Each leg of a spraying drone joins the body through this piece. It must let a depot change the leg, a phenolic tube 18 mm in diameter, with a hex key.

Datum: the point where the leg's axis meets the body plate's underside; x runs fore and aft, y inward. The leg splays outward by 24° from upright, and its top end stops 8 mm down the axis from the datum. The plate has clearance holes for four M4 screws at x = ±16.5, y = -4.5 and 8.5. The socket alone sets the leg's angle.

On landing, the ground pushes up on the leg's foot with 177 N, 446 mm down the axis. In flight the full tank and the battery hang from the four legs, and pull each one down with up to 71 N in hover and 216 N at full thrust. Cross tubes tie the legs lower down. Mud, spray and hosing are normal. Plan for 1,200 a year.

I mill it from a block of 6061-T6 and anodise it. Two set-ups shape the barrel and base square to the leg; a third, on an angle plate, cuts the top face at 24° and taps it. The splay is then in the metal and needs no adjustment.

Along the leg the load is 177 x cos 24° = 162 N. It lands on a solid shoulder 8 mm down, so the grip needn't carry it. The bore holds the leg for 40 mm, down to 48 mm, to steady it sideways. It is 18.1 mm, and a slit lets two M3 screws close it on the tube. The slit runs 10 mm past the upper screw at the bore, so that both really squeeze.

In flight the shoulder is no help: only the grip keeps the leg, and the tank with it, from sliding out. The pull along the leg is at most 216 / cos 24° = 236 N. At 0.6 N m each screw pulls with about 0.6 / (0.2 x 0.003) = 1,000 N. The two press both sides of the tube, which at a friction of 0.15 holds 2 x 0.15 x 2,000 = 600 N, 2.5 times the pull. So the depot must set both screws to 0.6 N m before each first flight on a new leg.

The barrel is 23 mm across, with a 9 mm keel for the screws. A 42 x 28 mm base surrounds the four M4 holes, which are threaded 7.5 mm deep.

The part in CadQuery (millimetres):

```python
"""Leg socket. z runs up the leg, from where its axis meets the plate."""

import math

import cadquery as cq

M3_CLEAR = 3.4
LEAD_IN, SOCKET_PLAY = 0.5, 0.1  # slit sockets are bored so much over their bought tubes
SLIT = 1.5
ROOT_R = 4.2  # where ribs meet a barrel
LEG_D = 18
LEG_SPLAY = 24
LEG_STOP = 8
SOCKET_D, SOCKET_L, SOCKET_BASE_X, SOCKET_BASE_Y, SOCKET_BASE_H = 23, 48, 42, 28, 12
SOCKET_HOLES = [(x, y) for x in (-16.5, 16.5) for y in (-4.5, 8.5)]  # on the plate's face
KEEL_T, KEEL_X, KEEL_SCREW_X = 9, 19.5, 15.5
SOCKET_SCREWS, SOCKET_SAW, SOCKET_SLIT, SOCKET_THREAD = (43, 32), 50, (29, 11), 7.5

# The barrel with its keel, blended in at the root
barrel = (
    cq.Workplane("XY", origin=(0, 0, -SOCKET_L))
    .circle(SOCKET_D / 2)
    .extrude(SOCKET_L - SOCKET_BASE_H)
    .center(-KEEL_X / 2, 0)
    .rect(KEEL_X, KEEL_T)
    .extrude(SOCKET_L - SOCKET_BASE_H)
    .edges("|Z")
    .edges(cq.selectors.BoxSelector((-SOCKET_D / 2, -KEEL_T, -SOCKET_L), (0, KEEL_T, 0)))
    .fillet(ROOT_R)
)

# The base, its top sloped to lie on the plate
half_y = SOCKET_BASE_Y / 2
rise = half_y * math.tan(math.radians(LEG_SPLAY))
base = (
    cq.Workplane("YZ")
    .polyline([(-half_y, -SOCKET_BASE_H), (half_y, -SOCKET_BASE_H), (half_y, rise), (-half_y, -rise)])
    .close()
    .extrude(SOCKET_BASE_X / 2, both=True)
    .edges("|Z")
    .fillet(3)
)

# The leg's bore, with a chamfer at its mouth
bore_r = (LEG_D + SOCKET_PLAY) / 2
bore = (
    cq.Workplane("XZ")
    .polyline([
        (0, -SOCKET_L),
        (bore_r + LEAD_IN, -SOCKET_L),
        (bore_r, -SOCKET_L + LEAD_IN),
        (bore_r, -LEG_STOP),
        (0, -LEG_STOP),
    ])
    .close()
    .revolve(360, (0, 0), (0, 1))
)

slit = (
    cq.Workplane("XZ")
    .center(-SOCKET_SLIT[0], SOCKET_SLIT[1] - SOCKET_L - 20)
    .slot2D(40 + SOCKET_SAW, SOCKET_SAW, 90)
    .extrude(SLIT / 2, both=True)
)

# The holes for pinch screws along +y: clear in the first ear, M3 in the second
keel_screws = cq.Workplane("XZ").pushPoints([(-KEEL_SCREW_X, -depth) for depth in SOCKET_SCREWS])
clear_holes = keel_screws.circle(M3_CLEAR / 2).extrude(-KEEL_T * -1)
thread_holes = (
    cq.Workplane("XZ")
    .pushPoints([(-KEEL_SCREW_X, -depth) for depth in SOCKET_SCREWS])
    .circle(3 / 2)
    .extrude(-KEEL_T)
)

plate_face = cq.Workplane("XY").transformed(rotate=(LEG_SPLAY, 0, 0))

result = (
    barrel.union(base)
    .cut(bore)
    .cut(slit)
    .cut(clear_holes)
    .cut(thread_holes)
    .copyWorkplane(plate_face)
    .pushPoints(SOCKET_HOLES)
    .hole(2 * 2, SOCKET_THREAD)
    .pushPoints(SOCKET_HOLES)
    .hole(2 * 1.65, SOCKET_THREAD + 1.5)
)
```
